Design the conductor that brings 400 A into the fixed end of a vacuum bottle; 20,000 are needed yearly. It also carries 4 kA for four seconds and 350 N of contact force.

The terminal face is z = 0, and the vacuum lies below. An M8 bolt clamps a conductor plate to this face at 15 N·m, reaching up to 19 mm deep. A 0.8 mm sheet cap supports you at z = −10: its hole is 18.4 mm and its floor is flat out to 41.5 mm diameter. At z = −43.7 you end against a contact disc, 26 mm across, with a centring spigot 11.9 mm in diameter and 3.4 mm long. Both joints are brazed at about 830 °C, which softens most metals.

Near z = −25 a floating shield surrounds you with a 30 mm hole. Keep at least 4 mm of vacuum to it. No leak path may reach the bolt's hole.

Oxygen-free copper carries the current and gives off little gas in the furnace. The stem is turned from a headed blank, which saves cutting the rod down from boss size.

Clamping at 15 N·m gives about 9.4 kN. A 23.5 mm boss leaves 341 mm² of face round the hole, so soft copper sees 28 MPa. Its foot flares to 26 mm for a wider braze seat on the cap.

The rod is 18 mm, which centres in the cap and leaves 6 mm to the shield. Beside the thread its section is 204 mm², or 2.0 A/mm².

The M8 thread is 22 mm deep, and the drill point ends at 27.2 mm. The contact's socket, 12 mm across and 3.5 mm deep, starts from the other end, so 13 mm of solid copper lies between the two holes. At the side, 5 mm separates the thread from the vacuum. The socket leaves 0.1 mm on the spigot's diameter and depth for braze.

The part in OpenSCAD (millimetres):

```openscad
// Fixed stem. The terminal face is z = 0. The boss's coved foot sits on the cap.

$fn = 96;

ENVELOPE_L = 94;
RIM_H = 3.2;
WELL_DEPTH = 6.5;
BOSS_D = 23.5;
BOSS_H = 10;
FOOT_R = 1.25;
FOOT_LAND = 0.4;
FOOT_D = BOSS_D + 2 * FOOT_R;
EDGE = 0.4;
ROOT_R = 0.2;
THREAD = 8;
THREAD_DEPTH = 22;
DRILL_D = 6.8;
DRILL_DEPTH = 26;
MOUTH_D = 9;
ROD_D = 18;  // of the fixed stem
CONTACT_T = 4;
SOCKET_D = 12;
SOCKET_DEPTH = 3.5;
ENVELOPE_Z = 32;
CONTACT_Z = 85;
CAP_Z = ENVELOPE_Z + ENVELOPE_L;
WELL_Z = CAP_Z + RIM_H - WELL_DEPTH;
TERMINAL_Z = WELL_Z + BOSS_H;
FIXED_L = TERMINAL_Z - CONTACT_Z - CONTACT_T;
eps = 0.01;

// Points of an arc about c, from angle a0 to a1.
function arc(c, r, a0, a1, n = 24) =
    [for (i = [0:n]) let (a = a0 + (a1 - a0) * i / n) c + r * [cos(a), sin(a)]];

// A blind, countersunk M8 hole from z = 0 downward; it stays clear of the vacuum.
module terminal_hole() {
    point = DRILL_D / 2 / tan(70);
    rotate_extrude()
        polygon([
            [0, eps], [0, -DRILL_DEPTH - point], [DRILL_D / 2, -DRILL_DEPTH], [DRILL_D / 2, -THREAD_DEPTH],
            [THREAD / 2, -THREAD_DEPTH], [THREAD / 2, (THREAD - MOUTH_D) / 2], [MOUTH_D / 2 + eps, eps]
        ]);
}

// The socket in the rod's lower end, with its chamfered mouth.
module socket() {
    translate([0, 0, -FIXED_L])
        rotate_extrude()
            polygon([
                [0, -eps], [SOCKET_D / 2 + EDGE + eps, -eps], [SOCKET_D / 2, EDGE],
                [SOCKET_D / 2, SOCKET_DEPTH], [0, SOCKET_DEPTH]
            ]);
}

cove_z = FOOT_LAND - BOSS_H;

module stem() {
    rotate_extrude()
        polygon(concat(
            [[0, 0], [0, -FIXED_L], [ROD_D / 2 - EDGE, -FIXED_L], [ROD_D / 2, -FIXED_L + EDGE]],
            arc([ROD_D / 2 + ROOT_R, -BOSS_H - ROOT_R], ROOT_R, 180, 90),
            [[FOOT_D / 2, -BOSS_H]],
            arc([FOOT_D / 2, cove_z + FOOT_R], FOOT_R, 270, 180),
            [[BOSS_D / 2, -EDGE], [BOSS_D / 2 - EDGE, 0]]
        ));
}

difference() {
    stem();
    socket();
    terminal_hole();
}
```
